Two matched angular contact bearings share a 90 mm housing bore, and this part keeps their outer rings 65 mm apart. The rings' facing ends run from 78 to 90 mm diameter, a separate spacer of 67 mm outside diameter turns inside with the spindle, and the bearings' built-in preload is right only if both spacers have the same length. A cap presses the stack together with 12 kN; the yearly need is 400.

Length is the one size that matters here. The part is turned from C45 tube, and its ends are then ground together with those of the inner spacer, so that neither adds to nor takes from the preload.

The outside is 89.8 mm, which slides into the 90 mm bore without being a fit of its own. The 79 mm inside clears the turning spacer by 6 mm all round and still covers nearly the whole ring face. That leaves about 1,430 mm² of section, so 12 kN gives 8.4 MPa and shortens the part by only 0.003 mm. Small chamfers at both ends keep burrs off the ground faces.

The part in build123d (millimetres):

```python
"""Outer spacer."""

from build123d import *

LEAD = 0.5  # lead-in chamfer


def chamfered(corners, face):
    """(radius, z) points from (z, diameter) or (z, diameter, chamfer) corners; face is the way that the end faces run."""
    spots = [Vector(c[1] / 2, c[0]) for c in corners]
    spots = [spots[0] + Vector(face, 0), *spots, spots[-1] + Vector(face, 0)]
    points = []
    for before, here, after, corner in zip(spots, spots[1:], spots[2:], corners):
        points += [here + (near - here).normalized() * corner[2] for near in (before, after)] if len(corner) > 2 else [here]
    return [(p.X, p.Y) for p in points]


def outside(*corners):
    return chamfered(corners, -1)


def inside(*corners):
    return chamfered(corners, 1)


BEARING_W = 18
SHOULDER_X = 110
CAP_GAP = 0.5
CAP_SPIGOT = 9.5
REAR_BEARING_X, FRONT_BEARING_X = CAP_SPIGOT - CAP_GAP, SHOULDER_X - BEARING_W
SPACER_X = REAR_BEARING_X + BEARING_W
SPACER_L = FRONT_BEARING_X - SPACER_X  # both are ground together to one length, so the locknut gives the preload that is ground into the pair
OUTER_SPACER_OUT, OUTER_SPACER_IN = outside((0, 89.8, LEAD), (SPACER_L, 89.8, LEAD)), inside((0, 79, LEAD), (SPACER_L, 79, LEAD))


def half_section(out, bore=None):
    with BuildSketch(Plane.XZ) as section:
        Polygon(*out, *(bore or [(0, out[0][1]), (0, out[-1][1])])[::-1], align=None)
    return section.sketch


out = OUTER_SPACER_OUT
bore = OUTER_SPACER_IN

with BuildPart() as piece:
    revolve(half_section(out, bore), Axis.Z)

result = piece.part
```
